- Carries one crossarm of a vacuum lifter along its beam, pushed by hand.
- Datum: where the arm's centreline crosses the beam's axis; x toward the beam's middle.
- The beam is rolled tube, 100 mm square with 10 mm corners. Its real width varies by up to 0.8 mm.
- Arm plates are welded round the outside, from x = ±30.5 to ±36.5.
- A clamp boss with a 16.8 mm pilot sits at x = 114, on the left flank or the right, depending on the crossarm.
- Load: up to 3.9 kN downward, at x = -52 on some crossarms and +52 on others.
- Pushed together, neighbouring arms must stand 230 to 300 mm apart.
- Play may let a point 608 mm out on the arm swing by 6 mm at most.
- 240 a year.

A bought square tube would have a weld seam inside and a tolerance of its own on top of the beam's. I bend a channel from 4 mm S355 instead, laser-cut flat and folded to the measured beam. It is open below, where a separate strip closes it. The bore is 102 mm wide, 1 mm clear a side, and its 8 mm inner corners clear the beam's 10 mm ones.

The sleeve is 260 mm long, which also sets the arms' closest spacing. With 2 mm of total play the arm swings 2 / 260 x 608 = 4.7 mm; half the length would double that.

It reaches 60 mm outward from the arm and 200 mm inward. The load, 52 mm to either side, thus always falls between its ends and can't tip it. The 17 mm clamp hole goes through both legs, so one part serves every crossarm.

The part in CadQuery (millimetres):

```python
"""Sleeve. A bent channel, with no seam inside. It has the clamp's hole in both legs, and so serves on either side of the beam's middle."""

import cadquery as cq

CLAMP_HOLE = 17
SLEEVE_LENGTH = 260
SLEEVE, SLEEVE_WALL, SLEEVE_R, SLEEVE_TAIL = 110, 4, 12, 60
SLEEVE_BORE = SLEEVE - 2 * SLEEVE_WALL
CLAMP_X = 114

bore = (
    cq.Workplane("YZ", origin=(-SLEEVE_TAIL, 0, -SLEEVE_WALL / 2))
    .rect(SLEEVE_BORE, SLEEVE - SLEEVE_WALL)
    .extrude(SLEEVE_LENGTH)
    .edges("|X and >Z")
    .fillet(SLEEVE_R - SLEEVE_WALL)
)
clamp_hole = (
    cq.Workplane("XZ", origin=(CLAMP_X, 0, 0))
    .circle(CLAMP_HOLE / 2)
    .extrude(SLEEVE / 2, both=True)
)
sleeve = (
    cq.Workplane("YZ", origin=(-SLEEVE_TAIL, 0, 0))
    .rect(SLEEVE, SLEEVE)
    .extrude(SLEEVE_LENGTH)
    .edges("|X and >Z")
    .fillet(SLEEVE_R)
    .cut(bore)
    .cut(clamp_hole)
)

result = sleeve
```
